This rotating link joins a swinging cradle to a reducer's hub, and lets cables through its middle. Distances run back from the cradle flange's rear face, and angles anticlockwise from the right, seen from the front.

- Flange: pilot hole 36 x 3.5; five M6 screws on a 68 circle at 60° spacing from -30°; two 6 mm dowels on it at 0° and 180°.
- Surrounding bore: 90, up to the hub.
- Hub at 17.5: recess 60 x 6, sealed against grease; twelve M4 threads on a 77 circle from 15°; a sliding hole for a 4 mm dowel at 60°. No press force may reach its bearing.
- Behind the hub: a bore of 28 turning faster, a 27 mm shaft seal at 100.5 to 107.5, and a stop cam with a 24 hexagon at 112.5 to 124.5, two of its flats at 0° and 180°.
- Cables: a 15 mm plug must pass, and finally leads of 6.5, 5.5 and 3.
- Torque: 90 N m at the hub, 190 at the cam, which a single buffer stops, and so also pushes sideways with 3.7 kN. The cradle also puts up to 150 N m across the axis, from flange to hub.
- 200 a year.

One piece of 42CrMo4 takes the torque from flange to hub and cam. It is turned from both ends, then drilled and milled, and the seal's track is ground.

The 20 bore passes the 15 mm plug. The tail is 27 outside, which fits the seal and clears the 28 bore by 0.5. The hexagon is the weakest section in torsion, with 2 mm of wall at its flats. Taken as a round tube of 23.96 over 20, it sees 190 N m / 1,390 mm³ = 137 MPa, which this steel bears. In a stop the tail's root, behind the spigot, is loaded harder. The buffer's push bends it with 3,700 N x 95.5 mm / 1,350 mm³ = 262 MPa, and the torque adds 190 N m / 2,700 mm³ = 70 MPa of shear: 289 MPa together, against the hexagon's 137 x √3 = 237. Quenched and tempered, the steel yields at 650 in this size, and bears that too.

The nose is 89 across and 17.5 thick. Its twelve M4 heads are sunk 5 deep, under the flange. A spigot 5.5 long with an O-ring groove centres it in the hub.

The hub's dowel is pressed into a blind hole, 3.98 x 5, in the back of the nose. This is done on the loose spindle, against solid metal, so the hub only ever sees a sliding pin.

The model, in FreeCAD:

```python
"""Tilt spindle. Y runs back, and its zero lies 1.5 behind the flange's rear face. Its nose is screwed to the reducer's hub. Its tail takes the leads through the gearbox, and the cam on a hexagon, over which the rear seal goes on a thimble."""

import math

import FreeCAD as App
import Part
from FreeCAD import Vector

BACK = Vector(0, 1, 0)
FRONT = Vector(0, -1, 0)
LEAD_IN = 0.5
SLIP, PRESS = 0.04, 0.02  # on a shaft's diameter: off a spigot, onto a pressed seat
PITCH = {3: 0.5, 4: 0.7, 5: 0.8, 6: 1.0, 8: 1.25}
TAP_DRILL = {3: 2.5, 4: 3.3, 5: 4.2, 6: 5.0, 8: 6.8}
CLEARANCE = {3: 3.4, 4: 4.5, 5: 5.5, 6: 6.6, 8: 9.0}
COUNTERBORE = {4: 8, 5: 10, 6: 11, 8: 15}
DRILL_POINT = 140
DOWEL_D, DOWEL_L = 6, 12
PIN_D = 4
PIN_L = 10
CORD_DEPTH = 1.6
CORD_GROOVE = 2.65
REDUCER_TOP_PILOT = 60
REDUCER_FIXED_PCD = 77
HUB_Y = 16
HUB_RECESS_L = 6
NOSE_D, NOSE_Y, NOSE_PILOT_D, NOSE_PILOT_L = 89, -1.5, 36, 3
TAIL_D, TAIL_HEX, TAIL_END, SPINDLE_BORE = 27, 24, 125, 20
CAM_Y = 111
FLANGE_PCD = 68


class Holes:
    """Like holes: their mouths, the way in, the drill, and the thread, counterbore or reamed size that follows it."""

    def __init__(self, name, at, way, d, depth, blind=False, then="", size=0, size_depth=0, pitch=0):
        self.name = name
        self.at = at
        self.way = way
        self.d = d
        self.depth = depth
        self.blind = blind
        self.then = then
        self.size = size
        self.size_depth = size_depth
        self.pitch = pitch


def clear(name, at, way, m, depth, sink=0):
    return Holes(name, at, way, CLEARANCE[m], depth, False, *(("counterbore", COUNTERBORE[m], sink) if sink else ()))


def tapped(name, at, way, m, depth, through=False):
    return Holes(name, at, way, TAP_DRILL[m], depth + (0 if through else 3 * PITCH[m]), not through, "tap", m, depth, PITCH[m])


def doweled(name, at, way, tight=False, spare=0.5):
    """A tight dowel stops on the end of its reamed length; a sliding one has room to spare."""
    return Holes(name, at, way, DOWEL_D - 0.2, DOWEL_L / 2 + 1.5, True, "ream", DOWEL_D + (-PRESS if tight else PRESS), DOWEL_L / 2 + (0 if tight else spare))


def pinned(name, at, way, depth, tight=False, through=False):
    """For the hub's dowel."""
    return Holes(name, at, way, PIN_D - 0.2, depth + (0 if through else 1), not through, "ream", PIN_D + (-PRESS if tight else PRESS), depth)


def polar(r, angle):
    return r * math.cos(math.radians(angle)), r * math.sin(math.radians(angle))


def bolt_circle(d, count, start=0, centre=(0, 0)):
    return [(centre[0] + u, centre[1] + v) for u, v in (polar(d / 2, start + 360 * k / count) for k in range(count))]


def on_y(y, points):
    return [Vector(u, y, v) for u, v in points]


HUB_BOLTS, HUB_PIN = bolt_circle(REDUCER_FIXED_PCD, 12, 15), bolt_circle(REDUCER_FIXED_PCD, 1, 60)
NOSE_BOLTS, NOSE_PINS = bolt_circle(FLANGE_PCD, 6, -30), bolt_circle(FLANGE_PCD, 2)
NOSE_T = HUB_Y - NOSE_Y
SPINDLE_NOSE_THREADS = tapped("flange threads", on_y(NOSE_Y, NOSE_BOLTS), BACK, 6, NOSE_T, through=True)
SPINDLE_DOWELS = doweled("flange dowels", on_y(NOSE_Y, NOSE_PINS), BACK, tight=True)
SPINDLE_SCREWS = clear("hub screws", on_y(NOSE_Y, HUB_BOLTS), BACK, 4, NOSE_T, 5)
SPINDLE_PIN = pinned("hub dowel", on_y(HUB_Y, HUB_PIN), FRONT, PIN_L / 2, tight=True)


def bore(at, way, d, depth):
    """Flat-bottomed holes from the mouths inward."""
    return [Part.makeCylinder(d / 2, depth, p, way) for p in at]


def drill(shape, *patterns):
    tools = []
    for h in patterns:
        tools += bore(h.at, h.way, h.d, h.depth)
        if h.then:
            tools += bore(h.at, h.way, h.size, h.size_depth)
        if h.blind:
            point = h.d / 2 / math.tan(math.radians(DRILL_POINT / 2))
            tools += [Part.makeCone(h.d / 2, 0, point, p + h.way * h.depth, h.way) for p in h.at]
    return shape.cut(tools)


def chamfered(corners):
    """A polygon's points; a third number at a corner chamfers it."""
    points = []
    for before, (u, v, *size), after in zip(corners[-1:] + corners, corners, corners[1:] + corners[:1]):
        here = Vector(u, v, 0)
        if size:
            points += [here + (Vector(p[0], p[1], 0) - here).normalize() * size[0] for p in (before, after)]
        else:
            points.append(here)
    return points


def outline(points):
    """A face of a polygon."""
    return Part.Face(Part.makePolygon(points + points[:1]))


def turn(section):
    """Revolves a half section of (radius, place along the axis)."""
    return outline(chamfered(section)).revolve(Vector(0, 0, 0), BACK, 360)


def ring_groove(bore_d, middle, play=SLIP):
    """An O-ring groove in a spigot, as points of its section."""
    r, floor = (bore_d - play) / 2, bore_d / 2 - CORD_DEPTH
    return [(r, middle - CORD_GROOVE / 2), (floor, middle - CORD_GROOVE / 2), (floor, middle + CORD_GROOVE / 2), (r, middle + CORD_GROOVE / 2)]


def hexagon(flats, y):
    """Two of its flats face along X."""
    return outline(on_y(y, bolt_circle(flats / math.cos(math.radians(30)), 6, 30)))


C = LEAD_IN
SPINDLE_FRONT, SPIGOT_END, SPINDLE_RING_Y = NOSE_Y - NOSE_PILOT_L, HUB_Y + HUB_RECESS_L - 0.5, HUB_Y + 2.7
SPINDLE_SECTION = [(SPINDLE_BORE / 2, SPINDLE_FRONT, 2), ((NOSE_PILOT_D - SLIP) / 2, SPINDLE_FRONT, C), ((NOSE_PILOT_D - SLIP) / 2, NOSE_Y), (NOSE_D / 2, NOSE_Y, C), (NOSE_D / 2, HUB_Y, C),
                   ((REDUCER_TOP_PILOT - SLIP) / 2, HUB_Y), *ring_groove(REDUCER_TOP_PILOT, SPINDLE_RING_Y), ((REDUCER_TOP_PILOT - SLIP) / 2, SPIGOT_END, C), (TAIL_D / 2, SPIGOT_END),
                   (TAIL_D / 2, TAIL_END, 1), (SPINDLE_BORE / 2, TAIL_END, 1)]

part = turn(SPINDLE_SECTION)
flats = Part.makeCylinder(TAIL_D, TAIL_END - CAM_Y, Vector(0, CAM_Y, 0), BACK)
flats = flats.cut(hexagon(TAIL_HEX - SLIP, CAM_Y).extrude(BACK * (TAIL_END - CAM_Y)))
part = part.cut(flats)
part = drill(part, SPINDLE_NOSE_THREADS, SPINDLE_DOWELS, SPINDLE_SCREWS, SPINDLE_PIN)

result = part.removeSplitter()
Part.show(result)
```
